Needed: the link between shoulder and elbow of a 5 kg robot arm, 500 a year.
1. The two joint axes are parallel and 390 mm apart. Each joint has a socket that faces the other, with its mouth 74 mm from its axis.
2. Each socket is Ø100 H7, narrows over a 0.85 mm ramp to Ø99 H8 in its last 3.5 mm, and is 11.5 mm deep. The link must seat on the mouth, a ring of Ø108 outside.
3. Eighteen radial M3×10 countersunk screws pass each socket's wall, 6.0 mm from the mouth, the first 10° from the pin hole. A silicone band, Ø110 outside, covers their heads.
4. That Ø3.2 pin hole lies in the socket's floor on Ø92; the two are on opposite sides of the link's axis.
5. A cable bundle of Ø4.6 passes through with its plugs.
6. Peak load is 200 N m in bending or in twist. Weight here loads the shoulder motor.
7. IP54 at both ends. No tool above 25,000 euros.

A hollow waisted tube is a natural casting: A356 in sand, round a single core, ordered as T6. A die-casting tool would break the cost limit.

Between the sockets there are 390 − 2 × 74 = 242 mm. The skin runs from Ø110 at the ends to Ø90 in the middle, with a 6 mm wall at the waist. There the section modulus is 31,200 mm³, so 200 N m bends it at 6.4 MPa; the waist saves weight. It costs a third of the section modulus, as a straight Ø110 tube with this wall has 48,300 mm³, but A356-T6 in sand yields only at about 165 MPa.

Both spigots are turned. They stop 0.3 mm short of the socket's floor, so the shoulder seats and not the end. Their bore is Ø82, which leaves 9 mm of wall for the M3 threads and room for the plugs. The threads lie 5.85 mm from the shoulder, 0.15 less than the countersinks, so each screw pulls the link home. A groove near each end takes an O-ring of 1 mm cord, and a reamed hole the pressed pin. The screw threads run through the wall and so lead past the O-ring: thread lock on every screw seals them, under the band.

The model, in FreeCAD:

```python
"""Upper arm. z runs along the link from the mouth of the shoulder's socket, 74 from that joint's axis, to the elbow; x points to the shoulder's pin."""

import math
import FreeCAD as App
import Part
from FreeCAD import Vector

UPPER_ARM = 390  # from the shoulder's axis to the elbow's
PILOT_PLAY = 0.04
EDGE = 0.3
O_GROOVE = (1.3, 0.8)
O_FROM_FLOOR = 1.9
NOSE_STEP = 0.5
NOSE_L = 3.5
SCREW_DRAW = 0.15  # the countersinks lie this much deeper in the socket than the threads, so the screws draw the face tight
SPIGOT_SHORT = 0.3  # a link seats on its shoulder, so its spigot stops short of the socket's floor
PIN_D, PIN_L, PIN_GRIP = 3, 8, 0.02  # clocks each joint face; pins are pressed into holes reamed small


class LARGE:
    """The joint at either end."""

    branch_d, branch_x = 110, 74
    spigot_d, socket_deep, pin_pcd = 100, 11.5, 92
    face_screws, face_screw, face_screw_at = 18, (3, 10), 6


WAIST_D, UPPER_ARM_WALL, UPPER_ARM_BORE = 90, 6, 82
TUBE_LENGTH = UPPER_ARM - 2 * LARGE.branch_x


def polar(r, angle, z=0):
    return Vector(r * math.cos(math.radians(angle)), r * math.sin(math.radians(angle)), z)


def spaced(count, first=0):
    return [first + k * 360 / count for k in range(count)]


def nose_d(j):
    return j.spigot_d - 2 * NOSE_STEP


def o_groove(j):
    """Root diameter, and both flanks from the mouth."""
    (wide, deep), middle = O_GROOVE, j.socket_deep - O_FROM_FLOOR
    return nose_d(j) - 2 * deep, middle - wide / 2, middle + wide / 2


def link_spigot(j):
    """Corners (diameter, z from the mouth), from the shoulder to the bore."""
    step, nose = j.socket_deep - NOSE_L - 0.1, nose_d(j) - PILOT_PLAY
    end = j.socket_deep - SPIGOT_SHORT
    root, start, stop = o_groove(j)
    return [
        (j.branch_d, 0),
        (j.spigot_d - PILOT_PLAY, 0),
        (j.spigot_d - PILOT_PLAY, step),
        (nose, step + NOSE_STEP),
        (nose, start),
        (root, start),
        (root, stop),
        (nose, stop),
        (nose, end - EDGE),
        (nose - 2 * EDGE, end),
        (UPPER_ARM_BORE, end),
    ]


def waist_radius():
    sag = (LARGE.branch_d - WAIST_D) / 2
    return (TUBE_LENGTH**2 / 4 + sag**2) / (2 * sag)


def upper_arm_section():
    """Half section in the XZ plane, with the cored inside."""
    spigot = link_spigot(LARGE)
    shoulder_end = [Vector(d / 2, 0, -z) for d, z in spigot]
    elbow_end = [Vector(d / 2, 0, TUBE_LENGTH + z) for d, z in spigot]

    taper = 30
    half = TUBE_LENGTH / 2 - taper
    radius = waist_radius()
    d = WAIST_D - 2 * UPPER_ARM_WALL + half**2 / radius
    room_waist = d / 2 - (radius - math.sqrt(radius**2 - half**2))
    room_low = Vector(d / 2, 0, taper)
    room_high = Vector(d / 2, 0, TUBE_LENGTH - taper)

    skin = Part.Arc(shoulder_end[0], Vector(WAIST_D / 2, 0, TUBE_LENGTH / 2), elbow_end[0]).toShape()
    elbow = Part.makePolygon(elbow_end + [Vector(UPPER_ARM_BORE / 2, 0, TUBE_LENGTH), room_high])
    room = Part.Arc(room_high, Vector(room_waist, 0, TUBE_LENGTH / 2), room_low).toShape()
    shoulder = Part.makePolygon([room_low, Vector(UPPER_ARM_BORE / 2, 0, 0)] + shoulder_end[::-1])
    return Part.Face(Part.Wire([skin] + elbow.Edges + [room] + shoulder.Edges))


def spigot_holes(j, mouth, out, pin_angle):
    """mouth: z of the joint face; out: 1 if its spigot points up, -1 if down."""
    end = mouth + out * (j.socket_deep - SPIGOT_SHORT)
    holes = [Part.makeCylinder((PIN_D - PIN_GRIP) / 2, PIN_L / 2 + 0.5, polar(j.pin_pcd / 2, pin_angle, end), Vector(0, 0, -out))]

    # Face screws, whose threads run through the wall
    deep = (j.spigot_d - UPPER_ARM_BORE) / 2 + 1
    z = mouth + out * (j.face_screw_at - SCREW_DRAW)
    for a in spaced(j.face_screws, 180 / j.face_screws):
        holes.append(Part.makeCylinder(j.face_screw[0] / 2, deep, polar(j.spigot_d / 2, a, z), polar(-1, a)))
    return holes


arm = upper_arm_section().revolve(Vector(0, 0, 0), Vector(0, 0, 1), 360)
arm = arm.cut(spigot_holes(LARGE, 0, -1, 0) + spigot_holes(LARGE, TUBE_LENGTH, 1, 180))

result = arm
Part.show(result)
```
